The air cleaner of our generator set's diesel rides on the engine, beside the flywheel housing. This bracket carries it and shakes with the engine.

The datum lies midway between the two threads of an upright pad on the housing's side, 110 high.

- Pad: two M10 threads, 37 above and 37 below the datum.
- Cleaner: a flat foot, 60 long and 66 wide, faces down at 345 above the datum. Its two M8 threads lie 30 inboard of the pad's face, one 13 toward the alternator and one 17 toward the fan.
- The cleaner weighs 2.2 kg. Its centre is 105 above the foot and about 110 toward the alternator.

Expect warm, oily air and steady vibration at 1,500 rpm. Quantity: 400 a year.

The cleaner sits 345 above its fixing, so the upright has to resist swaying. I make it a channel, 72 wide with 28 mm flanges, laser-cut and folded from 3.42 mm S235. The flanges point away from the engine, so the web lies flat on the pad and the M10 heads sit between them.

At the top the web folds inboard into a shelf that reaches 55 past the pad's face, under the cleaner's threads at 30. The shelf is 57 wide, the flat between the flanges' bends.

The weakest place is that top bend, where the flanges have ended. For each g of sideways shake, 22 N x 112 mm over 57 x 3.42²/6 gives 22 MPa. The cleaner's offset toward the alternator twists the shelf: 3 x 22 N x 110 mm over 57 x 3.42² is 11 MPa for each g.

The holes are 11 mm for the M10 bolts and 10 mm for the M8.

CAD program (build123d, mm):

```python
"""Air cleaner bracket. The datum is at x = 60, z = 0, and y = 0 lies on the housing's pad; x runs toward the fan, y inboard and z up."""

from build123d import *

PLATE, PLATE_R = 3.42, 4
CLEAR = {4: 4.5, 5: 5.5, 6: 6.6, 8: 9, 10: 11, 12: 13.5}
SIDE_BOLTS = [(60, -37), (60, 37)]  # the two threads of the housing's pad, in x and z
CLEANER_FOOT_Z = 345
CUT = Mode.SUBTRACT
X, Y, Z = Vector(1, 0, 0), Vector(0, 1, 0), Vector(0, 0, 1)
ALL = (-3000, 3000)


def rods(points, d, span, along="Z", mode=Mode.ADD):
    """Cylinders along an axis; the points give the other two coordinates in x, y, z order."""
    k = "XYZ".index(along)
    low, high = sorted(span)
    add([Solid.make_cylinder(d / 2, high - low, Plane(origin=(*p[:k], low, *p[k:]), z_dir=(X, Y, Z)[k])) for p in points], mode=mode)


def holes(points, d, span=ALL, along="Z"):
    rods(points, d, span, along, CUT)


def prism(sketch, span, along="Z", mode=Mode.ADD):
    """A sketch of the other two coordinates, extruded along an axis."""
    plane = {"X": Plane.YZ.offset(span[0]), "Y": Plane.XZ.offset(-span[0]), "Z": Plane.XY.offset(span[0])}[along]
    add([Solid.extrude(face, (X, Y, Z)["XYZ".index(along)] * (span[1] - span[0])) for face in (plane * sketch).faces()], mode=mode)


def fold(points, t, r, span, along):
    """Bent sheet. The points follow one face and the metal lies to their left; r is the inside radius, or one for each bend."""
    path = [Vector(p) for p in points]
    lefts = [Z.cross(b - a).normalized() for a, b in zip(path, path[1:])]
    mitres = [lefts[0], *((a + b) / (1 + a.dot(b)) for a, b in zip(lefts, lefts[1:])), lefts[-1]]
    other = [p + m * t for p, m in zip(path, mitres)]
    with BuildSketch() as section:
        Polygon(*path, *other[::-1], align=None)
        for k in range(1, len(path) - 1):
            radius = r[k - 1] if isinstance(r, list) else r
            outer, inner = (path[k], other[k]) if lefts[k - 1].cross(lefts[k]).Z > 0 else (other[k], path[k])
            fillet(section.vertices().sort_by_distance(outer)[0], radius + t)
            fillet(section.vertices().sort_by_distance(inner)[0], radius)
    prism(section.sketch, span, along)


CLEANER_BOLTS = [(47, -200), (77, -200)]

top, bend = CLEANER_FOOT_Z, PLATE + PLATE_R
with BuildPart() as part:
    fold([(98, -28), (98, 0), (26, 0), (26, -28)], PLATE, PLATE_R, (-55, top - bend), "Z")
    fold([(55, top), (-PLATE, top), (-PLATE, 0)], PLATE, PLATE_R, (26 + bend, 98 - bend), "X")
    holes(SIDE_BOLTS, CLEAR[10], along="Y")
    holes([(x, y + 230) for x, y in CLEANER_BOLTS], CLEAR[8] + 1)

result = part.part
```
